Strong ring magnets inside an aluminium carriage leak a field of about 2 mT into a row of position switches beside it, which should see only a small sensing magnet giving 5 mT. Something on the carriage's side has to bring that leak below 1 mT. The side is flat, 53.5 mm along the travel and 29 high; with its centre as datum, two M2 screws at 14.75 and 7.25 mm towards one end, both 9.2 mm up, also hold the sensing magnet's holder, which is 4 mm thick and sits outside this part. A fixed rail passes 3.5 mm from the side, or 6.3 mm at the holder's height, and 1,200 are needed a year.

Aluminium doesn't stop a steady field, so the leak needs a soft steel path back to the stack. A flat DC01 plate, 0.6 mm thick, gives one. Under the 4 mm holder it leaves 1.7 mm to the rail. I estimate about 0.4 mT left at the switches, to be measured.

The plate covers nearly the whole side, 52.9 x 27 mm, and stays inside the carriage's edges so that no steel corner sticks out. The holder's own screws clamp it through two 2.3 mm holes, so it needs no fixings of its own. The screws are only 7.5 mm apart, and the holes' play lets the plate's far end swing 1.5 mm up or down, where 1 mm is free. So it must be set square to the side before they are tightened.

With one flat outline and two holes, 1,200 a year don't justify a die, and it is laser cut. Tumbling clears the edges, and blackening with oil protects it without adding thickness.

The model, in CadQuery:

```python
"""Shield plate. The origin lies in the middle of the slider's side."""

import cadquery as cq

EDGE = 0.3  # the slider's broken end edges, which the plate leaves free
SLIDER_L = 53.5
SLIDER_H = 29
SHIELD_L, SHIELD_H, SHIELD_T, SHIELD_R = SLIDER_L - 2 * EDGE, SLIDER_H - 2, 0.6, 0.5
CARRIER_Z = 23.7
CARRIER_SCREWS = (12, 19.5)
CARRIER_HOLE_D = 2.3
SHIELD_HOLES = [(x - SLIDER_L / 2, CARRIER_Z - SLIDER_H / 2) for x in CARRIER_SCREWS]

shield = (
    cq.Workplane("XY")
    .rect(SHIELD_L, SHIELD_H)
    .extrude(SHIELD_T)
    .edges("|Z")
    .fillet(SHIELD_R)
    .cut(
        cq.Workplane("XY")
        .pushPoints(SHIELD_HOLES)
        .circle(CARRIER_HOLE_D / 2)
        .extrude(SHIELD_T)
    )
)

result = shield
```
